- One sheet of the rotor core in a four-pole induction motor; the stack is 240 mm long.
- Sits on a shaft of 50.06 mm, shrunk on, and passes on 300 N m at the peak.
- Turns inside a laminated stator with a 100.8 mm bore and 36 slots. The air gap must be 0.4 mm, even all round.
- Aluminium conductors are cast into openings in the stack, together at least 1,400 mm² in section. No metal may run out at the rim.
- Peak flux density in the gap: 0.75 T.
- 1.44 million a year, so waste matters.

At this number the sheet must cost almost no steel. The stator's bore leaves a disc 100.8 across, and I blank the rotor sheet from it in the same die, in 0.5 mm M400-50A. The finished stack is ground to 100 on its shaft, which gives the 0.4 gap and makes it true to the bearings.

There are 28 openings, a number unlike the stator's 36, so the teeth never all line up. Each tapers from a 2.7 radius outside to 1.6 inside. That keeps the tooth between them about 5 mm wide all the way, and it carries 0.75 x 11.2 / 5 = 1.7 T. The section is about 57 mm² each, some 1,580 together.

The openings are closed: a 0.8 mm bridge remains after grinding and holds the metal in while it is poured.

The bore is 50.00, so the shaft is 0.06 tight. With friction of 0.12, a pressure of only 5 MPa would carry 565 N m.

The model, in CadQuery:

```python
"""Rotor lamination. Blanked out of the stator's bore; on the shaft, the stack is ground to size, true to the bearing seats."""

from math import asin, cos, sin

import cadquery as cq

LAM_T = 0.5
ROTOR_D = 100
ROTOR_BORE = 50
BARS = 28
BAR_OUTER, BAR_INNER = (46.5, 2.7), (37, 1.6)  # centre and radius of the bar's two ends


def bar_shape():
    (far, big), (near, small) = BAR_OUTER, BAR_INNER
    half = asin((big - small) / (far - near))
    crown = (far - big * sin(half), big * cos(half))
    root = (near - small * sin(half), small * cos(half))
    return (
        cq.Workplane("XY")
        .moveTo(crown[0], -crown[1])
        .threePointArc((far + big, 0), crown)
        .lineTo(*root)
        .threePointArc((near - small, 0), (root[0], -root[1]))
        .close()
        .extrude(LAM_T)
    )


bar = bar_shape().val()
bars = (
    cq.Workplane("XY")
    .polarArray(0, 0, 360, BARS)
    .eachpoint(lambda loc: bar.moved(loc))
)

result = (
    cq.Workplane("XY")
    .circle(ROTOR_D / 2)
    .circle(ROTOR_BORE / 2)
    .extrude(LAM_T)
    .cut(bars)
)
```
